Design the plate from which the frame of a processor head hangs, and which holds its rotation drive. Origin: axis of rotation; x right, y towards the knives.

- Bearing housing: 148 mm body through the plate, 200 mm flange on top, six M12 bolts at radius 88 mm, at 55, 90, 125, 235, 270 and 305°. The bolts reach 15 mm below the flange.
- Hydraulic motor: 92 mm body at x = -154 mm, two M12 bolts at y = ±65 mm. Its pinion meshes with a gear on the housing's axis.
- Gear cover: M8 at x = -160 and 90 mm, y = ±158 mm.
- Bulkheads are welded on at y = -175 and 259 mm, two upright plates below at x = ±76 to ±88 mm.
- Six cables rise at x = 188 mm, y = 1 to 129 mm.
- Welded on top: a cover's tabs, up to x = 247 mm, and a stop post at y = 225 mm.
- Loads: 31 kN hanging, 1,000 N m turning. 150 a year.

The gear centres are the delicate point. At 154 mm the teeth have a few tenths of backlash, and a laser-cut hole after welding wouldn't keep that. So the plate is laser-cut from S355 with these two holes 4 mm small, and the seats of housing and motor, 148.2 and 92.2 mm, are milled in one set-up after the frame is welded: one upright plate is welded on right between them, and would pull finished seats out of place.

Thickness follows from the threads. The housing bolts reach 15 mm down, so a 15 mm plate gives them 1.25 diameters of thread and needs no nuts in the closed frame below. Shared evenly, 31 kN is about 5 kN a bolt.

Between the two large holes 34 mm of plate remain. The edge at x = -215 mm leaves 15 mm beside the motor. On the other side the plate runs to x = 250 mm, to carry the cover's tabs. In y it fills the 434 mm between the bulkheads.

One hole of the gear cover is badly placed: the M8 at x = 90 mm, y = -158 mm lies 2 mm over the right upright plate, whose outer weld would run into the thread. So that weld starts only at y = -140 mm, 14 mm clear of the hole, and over the 35 mm before it the inner weld alone holds the upright plate to this one. At y = 158 mm the upright plate is cut away, and the hole is free. The model shows the plate with the seats of housing and motor milled; the laser cuts these two holes at 144.2 and 88.2 mm.

A single slot, 30 × 160 mm with round corners, lets all six cables up.

The part in CadQuery (millimetres):

```python
"""Deck."""

import math
import cadquery as cq

SLIP = 0.4  # play of a welded tube in its cut hole; the milled seats of housing and motor have half of it
SIDES = 1, -1
MODULE = 4
GEAR_TEETH = 60
PINION_TEETH = 17
PINION_X = -MODULE * (GEAR_TEETH + PINION_TEETH) / 2
SWING_MOTOR_D = 92
SWING_MOTOR_BOLTS = 65
HOUSING_D = 148
HOUSING_BOLT_R = 88
GUARD_Y = 130
GUARD_FOOT = 40
DECK_T = 15
DECK_X = (-215, 250)
BULKHEAD_T, REAR_BULKHEAD_Y, FRONT_BULKHEAD_Y = 20, -195, 259
DECK_Y = (REAR_BULKHEAD_Y + BULKHEAD_T, FRONT_BULKHEAD_Y)
STAND_X = 150
CASE_AT = (65, -134)


def polar(r, angle):
    return r * math.cos(math.radians(angle)), r * math.sin(math.radians(angle))


HOUSING_BOLT_AT = [polar(HOUSING_BOLT_R, a) for a in (55, 90, 125, 235, 270, 305)]
GUARD_BOLTS = [(x, s * (GUARD_Y + GUARD_FOOT - 12)) for x in (-160, 90) for s in SIDES]
SWING_MOTOR_AT = [(PINION_X, s * SWING_MOTOR_BOLTS) for s in SIDES]

cable_way = (
    cq.Workplane("XY", origin=(STAND_X + 33, CASE_AT[0], 0))
    .box(30, 160, DECK_T, centered=(True, True, False))
    .edges("|Z")
    .fillet(12)
)

deck = (
    cq.Workplane("XY", origin=(DECK_X[0], DECK_Y[0], 0))
    .box(DECK_X[1] - DECK_X[0], DECK_Y[1] - DECK_Y[0], DECK_T, centered=False)
    .faces(">Z")
    .workplane(origin=(0, 0, 0))
    # the seats of housing and motor, as milled after welding; the laser cuts both 4 mm smaller
    .pushPoints([(0, 0)])
    .hole(HOUSING_D + SLIP / 2)
    .pushPoints([(PINION_X, 0)])
    .hole(SWING_MOTOR_D + SLIP / 2)
    .pushPoints(HOUSING_BOLT_AT + SWING_MOTOR_AT)
    .hole(12)
    .pushPoints(GUARD_BOLTS)
    .hole(8)  # the right upright plate's outer weld starts at y = -140, clear of the one at (90, -158)
    .cut(cable_way)
)

result = deck
```
